- This part closes the belly of a toy coin bank from below; the coins lie on it.
- Datum: x from the centre line, y rearward from the front face.
- Side panels, 3 mm thick, stand on it centred on x = ±27.5. Their legs pass down through it from y = 30 to 53.5. It is slid up the legs, and 2 mm screws enter the sides from below at (±27.5, 22).
- Front panel: two tabs 8.4 × 3 at (±15.5, 1.5).
- Rear plate: one tab 11.5 × 3 at (-10.5, 61); its front face is at y = 59.5.
- A motor hangs through, centred on (3.5, 48.25): 17 wide and 22.3 deep, with a strap 18.2 wide and 8 deep. Its terminals lie below and stand out to x = 13.25; the floor slides up past them.
- Coins of 18 to 25 mm must not get down there.
- 20,000 a year.

This panel is mainly a set of openings at fixed places, so I laser-cut it from 3 mm plywood, which costs nothing per opening in tooling.

The leg slots are 3.2 × 23.7 mm, 0.1 mm clear all round, because the floor has to slide up the full legs. The tab slots are cut to size so that the springy tabs hold.

The motor's window is the one real decision. A generous one would be easier to assemble but would let coins through to the terminals. At 20 × 23.5 mm it leaves 0.9 mm beside the strap and about 1.1 mm ahead of the motor. It can't be much narrower: the terminals pass its edge at x = 13.5 with only 0.25 mm to spare as the floor slides up.

The outline is 64 × 68 mm. It stands 3 mm outside the side panels, which leaves 2.9 mm of wood beyond each leg slot; a floor flush with the sides would have open slots there. Two 2.2 mm holes pass the screws.

The part in FreeCAD (millimetres):

```python
"""Floor."""

import FreeCAD as App
import Part
from FreeCAD import Vector

T = 3
TAB = 8.4  # usual slot length
CLEAR_D = 2.2
WIDTH = 58
SIDE_X = WIDTH / 2 - T  # inner face of the sides
SLOT_X = SIDE_X + T / 2
DECK_W, DECK_D, DECK_Y, DECK_R = 64, 68, 31, 1.5  # outline: width, depth, its middle in y, corner radius
BODY_REAR = 65.5
CHEST_FLOOR_PITCH = 31
FLOOR_SCREW_Y = 22
LEG_FRONT, LEG_REAR, LEG_PLAY = 30, 53.5, 0.2
MOTOR_PLATE_Y = BODY_REAR - 2 * T  # its front face
MOTOR_X = 3.5  # middle of the gearbox
MOTOR_TAB = 11.5
MOTOR_FLOOR_TAB_X = -10.5
WINDOW = (20, 23.5)  # the can hangs through the floor, and no coin passes beside it to the solder tabs


def pair(middle, pitch):
    return middle - pitch / 2, middle + pitch / 2


def block(size, place):
    return Part.makeBox(size[0], size[1], T, Vector(place[0] - size[0] / 2, place[1] - size[1] / 2, 0))


def round_corners(shape, radius, *places):
    corners = [Vector(x, y, T / 2) for x, y in places]
    edges = [e for e in shape.Edges if any(e.CenterOfMass.distanceToPoint(c) < 1e-4 for c in corners)]
    return shape.makeFillet(radius, edges)


def slots(size, *places):
    return [block(size, place) for place in places]


def holes(diameter, *places):
    return [Part.makeCylinder(diameter / 2, T, Vector(x, y, 0)) for x, y in places]


floor = block((DECK_W, DECK_D), (0, DECK_Y))
floor = round_corners(floor, DECK_R, *[(x, y) for x in pair(0, DECK_W) for y in pair(DECK_Y, DECK_D)])

window = block(WINDOW, (MOTOR_X, MOTOR_PLATE_Y - WINDOW[1] / 2))
window = round_corners(window, 1, *[(x, MOTOR_PLATE_Y - WINDOW[1]) for x in pair(MOTOR_X, WINDOW[0])])

cuts = [window]
cuts += slots((MOTOR_TAB, T), (MOTOR_FLOOR_TAB_X, MOTOR_PLATE_Y + T / 2))
cuts += slots((TAB, T), *[(x, T / 2) for x in pair(0, CHEST_FLOOR_PITCH)])
cuts += slots((T + LEG_PLAY, LEG_REAR - LEG_FRONT + LEG_PLAY), *[(x, (LEG_FRONT + LEG_REAR) / 2) for x in (-SLOT_X, SLOT_X)])
cuts += holes(CLEAR_D, (-SLOT_X, FLOOR_SCREW_Y), (SLOT_X, FLOOR_SCREW_Y))
for tool in cuts:
    floor = floor.cut(tool)

result = floor.removeSplitter()
Part.show(result)
```
